Two power transistors in a 300 W amplifier lose up to 77 W. The heat sink must keep their seats below 80 °C in 40 °C air, and it carries their circuit board. Make 300 a year.

Datum, mm: x and y from the sink's centre, y towards the rear; z from the case floor it stands on.

On top, all M3:
- transistors (±27, −24)
- board x ±36, y −60/38/105
- thermostat (−25.5, −98), (−1.5, −98)
- heat sensor (18, −98)

The floor is 2 mm sheet, with M3 screws from below at x ±42.5, y ±80.

An 80 mm fan blows forward from y 130, its centre at z 49. A hood over the board guides its air down to the sink. Neighbours leave x ±46, y −128 to 130, and 89 mm of height under the board and hood.

Of the 40 K to spare, allow 10 K from the seats through the plate to the fins, and 5 K for the air's own warming at 50 m³/h. With the other 25 K, the fin area sets the air needed. Eight fins and the inner faces of two legs give 0.20 m², so 77 / (0.20 × 25) = 15.4 W/m²K is enough. Still air gives at best a third of that; the fan must supply the rest.

The section is constant, so it is an extrusion in 6063-T6, sawn to 220 mm, drilled and tapped. The top plate, 91 mm wide and 8 mm thick, spreads the heat from two small seats. Fins are 2 mm thick and 51 mm deep, with 7 mm gaps.

The sink stands 60 mm high on its two outer legs, so the case floor closes the gaps into air ducts. Only the legs bear on it; the fins end 1 mm above. The legs are 6 mm thick, which leaves 1.5 mm beside each M3 thread from below.

All eleven holes in the top come out between fins, so they are tapped right through.

The model, in FreeCAD:

```python
"""Heat sink. Stands on its two legs, so that the fins and the base of the case form an air duct.

Here z = 0 is the top face, 60 mm above the case floor.
"""

import FreeCAD as App
import Part
from FreeCAD import Vector

SINK_W, SINK_L, SINK_H, SINK_BASE, SINK_LEG = 91, 220, 60, 8, 6
FIN_T, FIN_PITCH, FINS, SINK_TAP, SINK_DRILL = 2, 9, 8, 7, 9
AMP_SHIFT = 12
AMP_HOLES = [(x, y) for y in (-72, 93, 26) for x in (-36, 36)]  # the first four carry the hood
FET_X = 27
FET_Y = -36
THERMOSTAT_PITCH = 24


def grid(pitch, nx=2, ny=2):
    return [Vector((i - (nx - 1) / 2) * pitch[0], (j - (ny - 1) / 2) * pitch[1], 0) for i in range(nx) for j in range(ny)]


FETS = [Vector(x, AMP_SHIFT + FET_Y, 0) for x in (-FET_X, FET_X)]
HEAT_SENSOR, THERMOSTAT = [Vector(x, 12 - SINK_L / 2, 0) for x in (18, -13.5)]
SINK_FEET = grid((SINK_W - SINK_LEG, 160))
AMP_SEATS = [Vector(x, y + AMP_SHIFT, 0) for x, y in AMP_HOLES]
THERMOSTAT_SEATS = [THERMOSTAT + p for p in grid((THERMOSTAT_PITCH, 0), 2, 1)]


def bar(x, width, height):
    """Bar along the whole sink, centred on x and hanging down from z = 0."""
    return Part.makeBox(width, SINK_L, height, Vector(x - width / 2, -SINK_L / 2, -height))


legs = [bar(p.x, SINK_LEG, SINK_H) for p in grid((SINK_W - SINK_LEG, 0), 2, 1)]
fins = [bar(p.x, FIN_T, SINK_H - 1) for p in grid((FIN_PITCH, 0), FINS, 1)]
sink = bar(0, SINK_W, SINK_BASE).multiFuse(legs + fins).removeSplitter()

holes = []
for p in AMP_SEATS + FETS + THERMOSTAT_SEATS + [HEAT_SENSOR]:
    holes.append(Part.makeCylinder(1.5, SINK_BASE, p, Vector(0, 0, -1)))
for p in SINK_FEET:
    foot = p + Vector(0, 0, -SINK_H)
    tap = Part.makeCylinder(1.5, SINK_TAP, foot)
    drill = Part.makeCylinder(1.25, SINK_DRILL, foot)
    holes.append(tap.fuse(drill))

result = sink.cut(Part.makeCompound(holes)).removeSplitter()
Part.show(result)
```
